The exhaust silencer of a 12.8 L standby diesel lies under the roof of its enclosure. Design the silencer's outer shell. Two end plates and two baffles are welded to it and will be cut to suit.

Datum: the silencer's horizontal axis, x from its outlet end.

- **Length:** end plates at x = 0 and x = 1,150.
- **Chambers:** baffles at x = 330 and 660; at least 120 L in all.
- **Inlet:** a 139.7 mm pipe enters from straight below at x = 790.
- **Drain:** a 30 mm socket is welded in from below at x = 450. Acid condensate gathers on the floor after each short run.
- **Gas:** about 450 °C at 0.05 bar.
- **Room:** a steel beam crosses 270 mm above the axis near x = 1,100, and 25 mm of lagging goes round the shell.
- **Growth:** one end is fixed, and the pipework slides as the silencer warms, so growth should be small.

Sets built: 200 a year.

Heat and acid condensate rule out plain steel. Ferritic stainless 430 resists the heat, and it grows less than an austenitic grade: 1,150 × 11 × 10⁻⁶ × 430 K = 5.4 mm, against about 8.4 mm. Its welds, though, will not last in the acid: welding ties up chromium in carbides, and the condensate then eats into the steel beside the drain, the baffles and the end plates. The sheet is therefore titanium-stabilised ferritic 1.4510, which grows as little: its titanium binds the carbon, and the chromium stays in the steel. The filler is stabilised too. The designers of the end plates, the baffles, the inlet pipe and the drain socket are asked for a stabilised grade as well, or the acid eats those parts beside the same welds.

The shell is a plain cylinder, 380 mm outside and 1,150 mm long. It holds 128 L, ten times the engine's displacement. With lagging its radius is 215 mm, which leaves 55 mm under the beam.

The sheet is 1.5 mm thick. Pressure hardly loads it: 0.005 × 188.5 / 1.5 = 0.6 MPa round the shell.

It is cut flat by laser with its two holes, then rolled and welded along one seam. The seam lies at the top, away from the condensate and opposite both holes. The holes are 140 mm for the inlet and 30.3 mm for the drain, 0.3 mm over what passes through them, so each joint can be welded tight. These are sizes in the rolled shell: in the flat sheet the inlet's hole is an oval, 144 mm round the shell and 140 mm along it, since a round one would close to 136 mm in rolling. Heat-resisting paint follows once the silencer is welded.

The model, in FreeCAD:

```python
"""Silencer shell."""

import FreeCAD as App
import Part
from FreeCAD import Vector

FACE_X = 2760
TURBINE_X = -640
PIPE_D = 139.7
PIPE_PLAY = 0.3
SILENCER_X = 1330
SILENCER_L = 1150
SILENCER_D = 380
SILENCER_T = 1.5  # sheet of titanium-stabilised ferritic stainless 1.4510
SILENCER_DRAIN_X = 450
SILENCER_DRAIN = (30, 40, 18)
INLET_X = FACE_X + TURBINE_X
RIGHT = Vector(1, 0, 0)

d = SILENCER_D
bore = SILENCER_D - 2 * SILENCER_T
play = PIPE_PLAY

wrap = Part.makeCylinder(d / 2, SILENCER_L, Vector(0, 0, 0), RIGHT)
wrap = wrap.cut(Part.makeCylinder(bore / 2, SILENCER_L, Vector(0, 0, 0), RIGHT))

# The holes go through the lower wall only
inlet = Part.makeCylinder((PIPE_D + play) / 2, d, Vector(INLET_X - SILENCER_X, 0, -d))
drain = Part.makeCylinder((SILENCER_DRAIN[0] + play) / 2, d, Vector(SILENCER_DRAIN_X, 0, -d))
wrap = wrap.cut(inlet).cut(drain)

result = wrap
Part.show(result)
```
